Job: to reverse the drive to an upper tread of a colon robot. The gear sits on the end of the tread's drive pulley and meshes with a gear on the next shaft.

Interfaces, with distances along the pulley's axis from the robot's middle:

- Pulley hub: a hexagon 2.53 mm across flats, from a shoulder at 4.9 mm to 5.8 mm. The gear is pushed on from outside.
- Mating gear: acetal, 20 teeth, module 0.4, pressure angle 20°, face from 4.9 to 5.7 mm, axis 8.0 mm away. The speeds are equal and opposite.
- Outer wall at 5.9 mm. The hub can float by 0.1 mm either way, and so can the mating gear's.
- The body's skin is 4.43 mm from the axis, and the gear may stand no more than 0.1 mm out of it.

It carries 17 mNm if the tread jams, and runs in fluid without grease. The yearly need is 20.

Equal speeds at 8.0 mm between axes fix 20 teeth of module 0.4. The tips come to 4.4 mm from the axis, level with the skin.

The mating gear is acetal, and acetal wears badly against itself. PPSU is an unlike plastic that also stands the wet. I hob the teeth on a turned blank, with 0.08 mm for backlash.

The face is 0.8 mm wide, the same as the mating gear's. With the hub's 0.1 mm of float it still keeps 0.1 mm from the outer wall. In a jam the tooth force is 17 / 4 = 4.3 N, or about 42 MPa at the root of a full tooth in full mesh. But backlash thins the tooth from 0.63 to 0.55 mm, and the float of both hubs can leave only 0.6 mm of the faces in mesh. That makes 42 × (0.63 / 0.55)² × 0.8 / 0.6 = 73 MPa. PPSU bears about 90 MPa in bending, so the tooth holds, with little to spare.

A broached hexagon of 2.50 mm presses on the hub by 0.03 mm, so the torque doesn't depend on glue. One face has a small cone that starts the gear squarely on the hexagon.

The part in FreeCAD (millimetres):

```python
"""Idler spur, along z outward from the hub's shoulder, which is 4.9 mm from the robot's middle."""

from math import acos, cos, pi, radians, sin, tan
import FreeCAD as App
import Part
from FreeCAD import Vector

EDGE = 0.15
PRESSURE_ANGLE = 20
SPUR_MODULE = 0.4
SPUR_TEETH = 20
SPUR_W = 0.8
SPUR_BACKLASH = 0.08
HEX_AF = 2.5


def polar(r, angle):
    return Vector(r * cos(angle), r * sin(angle), 0)


def gear_outline(module, teeth, backlash, first=0):
    """Involute teeth, one of them centred at the angle first."""
    pitch_r = module * teeth / 2
    pressure = radians(PRESSURE_ANGLE)
    base_r, root_r, tip_r = pitch_r * cos(pressure), pitch_r - 1.25 * module, pitch_r + module

    def half(r):
        slope = acos(min(base_r / r, 1))
        return pi / teeth / 2 - backlash / pitch_r / 2 + tan(pressure) - pressure - tan(slope) + slope

    edges = []
    for k in range(teeth):
        middle = radians(first) + 2 * pi * k / teeth
        for way in (-1, 1):
            flank = lambda r: polar(r, middle + way * half(r))
            edges.append(Part.LineSegment(flank(root_r), flank(base_r)).toShape())
            edges.append(Part.Arc(flank(base_r), flank((base_r + tip_r) / 2), flank(tip_r)).toShape())
        edges.append(Part.Arc(*[polar(tip_r, middle + way * half(tip_r)) for way in (-1, 0, 1)]).toShape())
        edges.append(Part.Arc(*[polar(root_r, middle + turn) for turn in (half(root_r), pi / teeth, 2 * pi / teeth - half(root_r))]).toShape())
    return Part.Face(Part.Wire(Part.sortEdges(edges)[0]))


def hexagon_hole(width):
    """With a lead-in on the side that goes onto the hub first."""
    corners = [polar(HEX_AF / 2 / cos(pi / 6), k * pi / 3) for k in range(6)]
    hexagon = Part.Face(Part.makePolygon(corners + corners[:1]))
    hole = hexagon.extrude(Vector(0, 0, width))
    lead_in = Part.makeCone(HEX_AF / 2 + EDGE, HEX_AF / 2 - EDGE, 2 * EDGE)
    return hole.fuse(lead_in).removeSplitter()


teeth, hole = gear_outline(SPUR_MODULE, SPUR_TEETH, SPUR_BACKLASH, first=180 / SPUR_TEETH), hexagon_hole(SPUR_W)
part = teeth.extrude(Vector(0, 0, SPUR_W)).cut(hole)

result = part
Part.show(result)
```
